Eight suction cups lift steel blanks of up to 10 kg on a robot's wrist. This part carries them all.

- At its middle it is screwed to a plate with M6 holes 55 and 98 mm to each side.
- On the opposite face, cup brackets sit 257 and 590 mm to each side of the middle, each with two M6 holes 22 mm apart along the part. Each bracket is 40 mm long at the screws and carries two cups.
- Two air blocks sit on the plate's side, 190 mm out, each with two M6 holes 28 mm apart.
- The buyer must be able to move the cups along with a hand key, out to 625 mm for long blanks.
- The cups should sag less than 1 mm under the full blank.
- Every kilogram here costs payload and speed.
- 300 a year, in oily surroundings.

Cups that can be moved anywhere along the part call for continuous slots, and stock 30 x 30 mm profile has one on every face. Slot nuts take all the M6 screws, so nothing has to be drilled: the bar is sawn to length, brushed at the ends and anodised.

At 1,440 mm it reaches 720 mm to each side. A bracket set at 625 mm ends at 645, well inside.

Each bracket carries a quarter of the blank, 24.5 N. The outer one hangs 492 mm beyond the last plate screw. With a second moment of about 37,000 mm4 the bar sags some 0.4 mm under the blank and 0.1 mm under its own weight, at about 7 MPa. A solid bar of the same size would weigh twice as much; this one weighs about 1.6 kg.

The part in CadQuery (millimetres):

```python
"""Tool bar."""

import math
import cadquery as cq

BAR, BAR_LENGTH, BAR_CORE, BAR_LIP_R = 30, 1440, 6.8, 0.5
BAR_SLOT = [(4.1, 0), (4.1, 2.2), (8.2, 2.2), (8.2, 4.8), (4, 9)]  # half an 8 slot of the 30 series: across, depth

bar = (
    cq.Workplane("XY")
    .box(BAR, BAR, BAR_LENGTH)
    .edges("|Z")
    .fillet(2)
    .faces(">Z")
    .workplane()
    .hole(BAR_CORE)
)

slot = (
    cq.Workplane("XY")
    .polyline(
        [(BAR / 2 - depth, y) for y, depth in BAR_SLOT]
        + [(BAR / 2 - depth, -y) for y, depth in reversed(BAR_SLOT)]
    )
    .close()
    .extrude(BAR_LENGTH / 2, both=True)
)
for angle in (0, 90, 180, 270):
    bar = bar.cut(slot.rotate((0, 0, 0), (0, 0, 1), angle))

bar = (
    bar.edges("|Z")
    .filter(lambda e: math.isclose(min(abs(e.Center().x), abs(e.Center().y)), BAR_SLOT[0][0], abs_tol=1e-5))
    .fillet(BAR_LIP_R)
)

result = bar
```
